Three oval push keys stand in the front plate of an instrument, so we need 60,000 caps a year. Each passes a finger's push to a small switch and must not fall out through the plate.

Take the plate's front face as datum. The plate is 2 mm thick; its oval hole is 13.6 x 8. Centred behind it is a 6 x 6 mm switch whose sides lie at 45° to the oval's long axis. The switch has a 2.4 mm square head. The head's top stands 1.2 in front of the datum and its shoulder lies 1.8 behind. The switch body, with its rivets, begins 2.4 behind, and the circuit board is 6.1 behind.

The stroke is 0.25 mm at 1.6 N; the switch itself ends and returns it. A lid closes 5.9 in front of the datum. Indoor air, -10 to 50 °C.

The cap has to ride on the switch alone, because rubbing or resting on the plate could hold the key down. It is an oval of 13 x 7.4, with 0.3 of play all round in the hole, and stands 2.5 proud.

A 2.3 square socket, turned 45° to the oval, presses on the 2.4 head and seats on its top. The grip needs no clip or glue.

Two ears, 1.2 thick, stop the cap from coming out. They stand 0.3 behind the plate, and only at the oval's ends, where they clear the switch's corners. The middle of the back is relieved by 0.6, which leaves 0.7 to the rivets against a stroke of 0.25.

I mould it in ABS V0 in several cavities. The ends are cored to keep the walls thin, the sides taper by 0.1 and the front edge is rounded by 1 mm. The gate sits on an ear's edge, out of sight.

The part in build123d (millimetres):

```python
"""Key cap, front up.

z = 0 is the front of the ears, 2.3 behind the plate's front face; x runs along the oval.
Values named _Y count rearward from a plane 4.5 in front of the plate's front face.
"""

from build123d import *

WALL = 2
STRIP_Y = 4.5
OVERLAY_T = 0.5
DIGIT_Y, DIGIT_T = OVERLAY_T + 0.1, 10
KEY_A, KEY_B, KEY_SLANT, KEY_PROUD = 6.5, 3.7, 45, 2.5
KEY_WALL, KEY_FLANGE, KEY_GRIP = 1.2, 1.2, 0.1
KEY_PLAY, KEY_RELIEF, KEY_RELIEF_W = 0.3, 0.6, 9.6
KEY_Y = STRIP_Y + WALL + KEY_PLAY
KEY_H = KEY_Y - STRIP_Y + KEY_PROUD
DISPLAY_Y = DIGIT_Y + DIGIT_T
TACT_SWITCH_H = 7.3  # height of the button's top over the board
TACT_SWITCH_SQ = 2.4  # side of the square head, 0 if none
ON = (Align.CENTER, Align.CENTER, Align.MIN)

with BuildPart() as cap:
    for z, less in ((0, 0), (KEY_H, 0.1)):
        with BuildSketch(Plane.XY.offset(z)):
            Ellipse(KEY_A - less, KEY_B - less)
    loft()
    fillet(cap.edges().sort_by(Axis.Z)[-1], 1)
    with BuildSketch():  # ears that stand clear behind the plate, to both sides of the switch
        Ellipse(KEY_A + KEY_FLANGE, KEY_B + KEY_FLANGE)
        Rectangle(KEY_RELIEF_W, 2 * KEY_A, mode=Mode.SUBTRACT)
    extrude(amount=-KEY_WALL)
    Box(KEY_RELIEF_W, 2 * KEY_A, KEY_RELIEF, align=ON, mode=Mode.SUBTRACT)  # clears the switch's body and its button's shoulder
    with BuildSketch():  # cored ends, and a socket that is pressed on the switch's square head
        Ellipse(KEY_A - 1.5 * KEY_WALL, KEY_B - KEY_WALL)
        Rectangle(2 * TACT_SWITCH_SQ, 2 * KEY_A, mode=Mode.SUBTRACT)
        Rectangle(TACT_SWITCH_SQ - KEY_GRIP, TACT_SWITCH_SQ - KEY_GRIP, rotation=-KEY_SLANT)
    extrude(amount=KEY_Y - DISPLAY_Y + TACT_SWITCH_H, mode=Mode.SUBTRACT)

result = cap.part
```
